- Supports the line clamp at the top of a 200 A outdoor fuse cutout. A copper-alloy strip beside it carries the current.
- Datum: axis of an M8 carriage bolt, on top of a sheet hood. The hood is 40 mm wide and ends 20.5 mm behind the bolt. A contact spring pushes it up with 88 N, 96 mm in front of the bolt.
- The strip is 34 mm wide and 2 thick. It comes from under the hood, bends up with an 8 mm inside radius, and stands with its front face 30 mm behind the datum. It needs backing up to 64.5 mm above the datum.
- The clamp's own M8 carriage bolt passes through strip and support 49.5 mm up. Its nut is tightened from behind to 27 Nm at most.
- Both bolts have square necks, up to 8.58 mm, and nobody can hold their heads.
- Weather: thirty years, -40 to +40 °C.
- Volume: 40,000 a year.

Since the strip carries the current, this part only needs strength. It is an angle of 4 mm S355, stamped and hot-dip galvanised, which saves copper.

The hardest load is the spanner. Its 27 Nm twists the foot where it leaves the hood: 27,000 / (0.307 × 32 × 4²) = 172 MPa in shear, where 0.307 is the factor for a section eight times as wide as thick. S355 stands about 205. At 3 mm thick the shear would be 299 MPa and the foot would yield.

The upright's rear face stands 30 mm behind the bolt, flat against the strip, and is 64.5 mm high to back it fully. The bend is 4 mm inside and 8 mm outside, so it clears the strip's own bend. A nearly sharp corner would strike it.

Both holes are 9 mm square and hold the bolts' necks, so each nut can be tightened from one side. The foot runs 35 mm forward over the hood and backs it against the spring's lift. The corners are rounded to 4 mm.

The model, in build123d:

```python
"""Upper terminal."""

from build123d import *

NECK_HOLE = 9
BAR_T = 4
BAR_R = 4
TERMINAL_W = 32
UPPER_CLAMP = (28, 49.5)
TERMINAL_TOP = 64.5
UPPER_TERMINAL_PATH = [(-35, BAR_T / 2), (UPPER_CLAMP[0], BAR_T / 2), (UPPER_CLAMP[0], TERMINAL_TOP)]


def band(path, thickness, radius):
    """The edge view of a strip that is bent along its middle line."""
    with BuildSketch() as face:
        with BuildLine():
            FilletPolyline(*path, radius=radius + thickness / 2)
        trace(line_width=thickness)
    return face.sketch


def bent_strip(path, thickness, radius, width, corner):
    """A bent strip whose four corners are rounded."""
    with BuildPart() as strip:
        with BuildSketch(Plane.XZ):
            add(band(path, thickness, radius))
        extrude(amount=width / 2, both=True)
        corners = [(x, y, z) for x, z in (path[0], path[-1]) for y in (-width / 2, width / 2)]
        fillet([strip.edges().sort_by_distance(c)[0] for c in corners], corner)
    return strip.part


path = UPPER_TERMINAL_PATH
clamp = UPPER_CLAMP
thickness = BAR_T
radius = BAR_R
width = TERMINAL_W

with BuildPart() as bracket:
    add(bent_strip(path, thickness, radius, width, BAR_T))
    with Locations((0, 0, path[0][1]), (path[1][0], 0, clamp[1])):
        Box(NECK_HOLE, NECK_HOLE, NECK_HOLE, mode=Mode.SUBTRACT)

result = bracket.part
```
